A sewer robot hangs on the aramid fibres of its tether. They are spread over a cone at the end of a steel fitting, and this part wedges them there.

Datum: the fitting's end face, on which the cone stands.
- Fitting: thread M30 x 1.5 over the last 13 mm, then a 45 mm shoulder 16 mm ahead of the face.
- Cone: 25 mm diameter for 2 mm, then tapering to 17 mm at 24 mm.
- Tether: 14 mm diameter, leaving rearward.
- A rubbery bend sleeve pushes on behind: bore 21.6 mm, 14 mm deep, with an inner bead of 20 mm diameter from 4.2 to 8.8 mm.
- Pull 5,000 N; tightened with an ordinary spanner.
- Dragged through sewage and grit, so nothing wider than the fitting.
- 10 a year.

The inside follows the cone: a taper from 25 to 14.5 mm with the same 10.3° half angle, so the fibres are gripped evenly along it. The harder the tether pulls, the tighter they wedge. Behind it a 14.5 mm bore guides the tether. The loaded fibres bend outward over its front edge, and a sharp one can cut them. So the taper runs out into the bore without a step, which leaves a bend of only 10.3°, and a smooth 20 mm radius rounds it. There the fibres are pressed with 5,000 N / (π × 14.5 mm × 20 mm) = 5.5 MPa; a 2 mm radius would make that 55 MPa. The bore's rear edge, where the tether leaves, has a smooth 2 mm radius.

Without counting on friction, 5,000 N / tan 10.3° presses on the 1,450 mm² of taper that lie over the cone with 19 MPa. The 5.5 mm wall at its wide end then sees 43 MPa of mean hoop stress. The thinnest wall is 2.7 mm, at the thread's relief, with 18 MPa in tension. Both are low for 316, which I choose for the sewage.

The body is 36 mm in diameter. A 40 mm collar has two flats 36 mm apart, a standard spanner size, and stays inside the fitting's 45 mm. Behind it a 22 mm spigot with a groove 20 mm in diameter and 5 mm wide holds the sleeve's bead. Taper and thread are turned in one chucking, so the pull stays central.

The model, in CadQuery:

```python
"""Tether nut. z runs rearward from its front end, which lies 15 mm ahead of the fitting's end face when the taper meets the bare cone; the fibres hold it a little further back."""

import cadquery as cq

SIDES = (-1, 1)  # the two spanner flats, toward -x and +x
LEAD_IN = 0.5  # chamfer on the front edges of body and collar
CAP_THREAD_L = 16
FITTING_THREAD = 30
GRIP_D = 36
GRIP_L = 55
TETHER_D = 14

r, bore, thread, cone = GRIP_D / 2, TETHER_D / 2 + 0.25, FITTING_THREAD / 2, CAP_THREAD_L + 1
taper_end = cone + 5.5 * (12.5 - bore)  # the taper closes by 1 mm of radius in 5.5 mm, like the cone, until it meets the bore

# radius and height of each corner
points = [
    (thread, 0),
    (r - LEAD_IN, 0), (r, LEAD_IN),
    (r, GRIP_L - 12),
    (r + 2 - LEAD_IN, GRIP_L - 12), (r + 2, GRIP_L - 12 + LEAD_IN),
    (r + 2, GRIP_L - 1), (r + 1, GRIP_L),
    (11, GRIP_L), (11, GRIP_L + 4), (10, GRIP_L + 4), (10, GRIP_L + 9), (11, GRIP_L + 9),
    (11, GRIP_L + 13), (10, GRIP_L + 14), (bore, GRIP_L + 14),  # a barb for the sleeve
    (bore, taper_end), (12.5, cone),
    (thread + 0.3, cone), (thread + 0.3, cone - 4), (thread, cone - 4),
]
section = (
    cq.Sketch()
    .polygon(points + points[:1])
    .vertices(cq.selectors.NearestToPointSelector((bore, taper_end, 0)))
    .fillet(20)  # the loaded fibres bend over this edge
    .reset()
    .vertices(cq.selectors.NearestToPointSelector((bore, GRIP_L + 14, 0)))
    .fillet(2)  # the tether leaves here
    .reset()
)
nut = cq.Workplane("XZ").placeSketch(section).revolve(360, (0, 0, 0), (0, 1, 0))

# spanner flats
flats = (
    cq.Workplane("XY", origin=(0, 0, GRIP_L - 6))
    .pushPoints([(s * (r + 5), 0) for s in SIDES])
    .box(10, GRIP_D, 12)
)

result = nut.cut(flats)
```
